Under the propeller of a flying ball we need a piece that keeps the propeller on its axle and anchors the lower end of an LED strip. It turns with the axle at 3,600 rpm. Datum: ball centre, z up.

- Axle: 2 mm thick, smooth, with a shoulder 2.5 mm across at z = -11.8; the piece goes on from below and must stop there. The axle runs on down to z = -45.3, where its end is chamfered 0.3 mm.
- Propeller: hub bore 2.62 mm, lower end at z = -11.5. It may touch lightly.
- Cage pivot: its top lies at z = -40.6 and rises up to 0.3 mm.
- Strip: 3 mm wide, 0.15 thick, comes in level at z = -37.3 on the -x side. Its eye, 1.6 x 1.3 mm, is pulled outward at radius 9.6.

The hold must survive 1.5 m falls, yet come off for repair. 300,000 a year; moulds have no side slides.

A PP tube with an arm at its foot does both jobs. It is 4.3 mm across at the top, wider than the propeller's bore, and butts on the axle's shoulder, so the shoulder sets the propeller's play and not the press.

The upper 6 mm grip the axle in a square hole, 1.9 mm across flats. The flats are crushed and the corners take the plastic, so the tube isn't stretched and can be pulled off. Below that it is cored clear of the axle, which saves weight and eases assembly.

The foot ends at z = -39.3, 1 mm clear of the cage's pivot at its highest. The arm is 11.3 mm long, 3.6 wide and 2 thick, and its upper face lies at the strip's height. The hook's nose points at the axle, so the spin draws the eye into its throat. A window through the arm lets the mould form the underside of the nose without a slide.

The model, in build123d:

```python
"""Spacer sleeve."""

import math
from functools import cache
from build123d import *

WALL = 0.75
DRAFT = 0.6
LEAD_IN = 0.3
CRUSH = 0.1  # interference of the small press fits, twice what their core pins scatter
AXLE_D = 2
COLLAR_T = 0.7
JOURNAL_L = 9
DRUM_BOTTOM = -2.1
COLLAR_Z = DRUM_BOTTOM - COLLAR_T
SLEEVE_R, SLEEVE_TOP, SLEEVE_BOTTOM, SLEEVE_GRIP = 2.15, COLLAR_Z - JOURNAL_L, -39.3, 6  # the propeller has 0.35 of end play: 0.3 under its hub and 0.05 above it
ARM_L, ARM_W, ARM_T = 11.3, 3.6, 2
STRIP_BOTTOM_Z = SLEEVE_BOTTOM + ARM_T
BOTTOM_HOOK_R = 9.6
HOOK_W = 1.1
HOOK_NOSE = 1
HOOK_GAP = 0.3


def tan(degrees):
    return math.tan(math.radians(degrees))


def turned(*outlines):
    """Outlines of (r, z) revolved about the axle."""
    with BuildPart() as body:
        for outline in outlines:
            with BuildSketch(Plane.XZ):
                with BuildLine():
                    Polyline(*outline, close=True)
                make_face()
            revolve(axis=Axis.Z)
    return body.part


def post(r, tip, root, draft=DRAFT):
    """A drafted boss or core pin: radius r at the height tip, growing toward root."""
    return turned([(0, tip), (r, tip), (r + abs(root - tip) * tan(draft), root), (0, root)])


def gripping_bore(d, mouth, end, lead_in=LEAD_IN):
    """A square hole whose flats a shaft of diameter d crushes; the corners take the plastic, so the hub isn't stretched."""
    way = math.copysign(1, end - mouth)
    with BuildPart() as hole:
        with BuildSketch(Plane.XY.offset(mouth)):
            Rectangle(d - CRUSH, d - CRUSH)
        extrude(amount=end - mouth)
        add(post(d / 2 - CRUSH, mouth + way * lead_in, mouth, 45))
    return hole.part


def block(length, width, tip, root, draft=DRAFT):
    """A drafted rib or lug: length by width at the height tip, growing toward root."""
    grown = 2 * abs(root - tip) * tan(draft)
    with BuildPart() as body:
        with BuildSketch(Plane.XY.offset(root)):
            Rectangle(length + grown, width + grown)
        extrude(amount=abs(tip - root), dir=(0, 0, math.copysign(1, tip - root)), taper=draft)
    return body.part


def hook(r, seat, way):
    """A hook on -x for an eye of the LED strip; it stands on the face seat, and its nose points at the axle."""
    profile = [(0, -0.3), (0, HOOK_GAP), (HOOK_NOSE, HOOK_GAP), (HOOK_NOSE, HOOK_GAP + 0.45), (HOOK_NOSE - LEAD_IN, HOOK_GAP + WALL),
               (LEAD_IN - HOOK_W, HOOK_GAP + WALL), (-HOOK_W, HOOK_GAP + 0.45), (-HOOK_W, -0.3)]
    with BuildPart() as body:
        with BuildSketch(Plane.XZ):
            with BuildLine():
                Polyline(*[(x - r, seat + way * h) for x, h in profile], close=True)
            make_face()
        extrude(amount=HOOK_W / 2, both=True)
    return body.part


def hook_window(r, seat, way, depth):
    """The way of the steel that forms the inside of a hook's nose."""
    length = HOOK_NOSE + 0.1
    return block(length, HOOK_W + 0.2, seat + way * HOOK_GAP, seat - way * depth, 3).moved(Location((length / 2 - r, 0, 0)))


@cache
def make_sleeve():
    with BuildPart() as sleeve:
        add(post(SLEEVE_R, SLEEVE_TOP, SLEEVE_BOTTOM))
        with Locations((-ARM_L / 2, 0)):
            add(block(ARM_L, ARM_W, STRIP_BOTTOM_Z, SLEEVE_BOTTOM, 2))
        add(hook(BOTTOM_HOOK_R, STRIP_BOTTOM_Z, 1))
        add(hook_window(BOTTOM_HOOK_R, STRIP_BOTTOM_Z, 1, ARM_T), mode=Mode.SUBTRACT)
        add(post(SLEEVE_R - WALL, SLEEVE_TOP - SLEEVE_GRIP, SLEEVE_BOTTOM), mode=Mode.SUBTRACT)  # cored below the grip
        add(gripping_bore(AXLE_D, SLEEVE_TOP, SLEEVE_TOP - SLEEVE_GRIP, 0.1), mode=Mode.SUBTRACT)  # the axle's point leads it on
    return sleeve.part


result = make_sleeve()
```
